Between the copper and the steel of a servo motor's stator, each slot needs insulation.

- The slot runs from 22.5 to 38 mm from the motor's axis, 5.6 mm wide at its inner end and 13.9 mm at its floor, with 0.75 mm corners. Its mouth toward the bore is 3 mm wide and must stay open, because a 2.2 mm needle winds the coils through it.
- The stack is 64 ±0.5 mm long. A 3.5 mm end insulator with the same slot shape lies on each end.
- The coils lie on the liner, starting 25 mm from the axis.
- A closing strip, 4.4 mm wide, is pushed in behind the mouth later and must not fall through.
- Creepage from copper to steel: at least 3.2 mm at 320 V.
- Winding temperature: up to 130 °C.
- 240,000 a year, pushed in from the end.

I cut the liner from a polyester profile of constant section: it needs no folding, keeps its shape while it is pushed in, and stands the winding's heat. The wall is 0.5 mm and follows the slot's floor and sides.

At the mouth the profile turns inward into two lips under the tooth tips, leaving the 3 mm opening free. They carry the closing strip. They also lengthen the surface path: about 2.1 mm from the coil to the lip, 0.9 mm along it and 0.5 mm over its edge make 3.5 mm.

The length is 70 mm, so the liner runs 3 mm into each end insulator and covers the joint at the stack's edge. It stops 0.5 mm short of the insulator's outer face, so the end turns bear on the insulator and not on the liner's edge.

CAD program (CadQuery, mm):

```python
"""Slot liner."""

import math
import cadquery as cq

SLOTS, LAMINATIONS, LAMINATION_T = 12, 128, 0.5
STACK_L = LAMINATIONS * LAMINATION_T
TOOTH_W, SLOT_TOP_R, SLOT_FLOOR_R, SLOT_CORNER_R = 6.2, 22.5, 38, 0.75
SLOT_MOUTH = 3  # the needle's lane keeps this width between the coils, down to the slot's floor
SLOT_ANGLE = 180 / SLOTS
INSULATOR_T = 3.5
LINER_T = 0.5
LINER_OVER = INSULATOR_T - LINER_T
LINER_L = STACK_L + 2 * LINER_OVER


def lean(height, angle):
    return height * math.tan(math.radians(angle))


def slot_half_width(radius, inset=0):
    """Of a slot that lies along x, between parallel-sided teeth."""
    return lean(radius, SLOT_ANGLE) - (TOOTH_W / 2 + inset) / math.cos(math.radians(SLOT_ANGLE))


def slot_prism(inset=0):
    """The slot's space, drawn in by inset on all sides."""
    floor, top = SLOT_FLOOR_R - inset, SLOT_TOP_R + inset
    floor_y, top_y = slot_half_width(floor, inset), slot_half_width(top, inset)
    return (
        cq.Workplane("XY")
        .polyline([(top, -top_y), (floor, -floor_y), (floor, floor_y), (top, top_y)])
        .close()
        .extrude(LINER_L)
        .edges("|Z")
        .fillet(SLOT_CORNER_R - inset)
    )


def slot_liner():
    """Lines the slot's floor and sides; its lips lie under the tooth tips and carry the wedge."""
    mouth = cq.Workplane("XY").center(SLOT_TOP_R, 0).rect(4 * LINER_T, SLOT_MOUTH).extrude(LINER_L)
    return slot_prism().cut(slot_prism(LINER_T)).cut(mouth)


result = slot_liner()
```
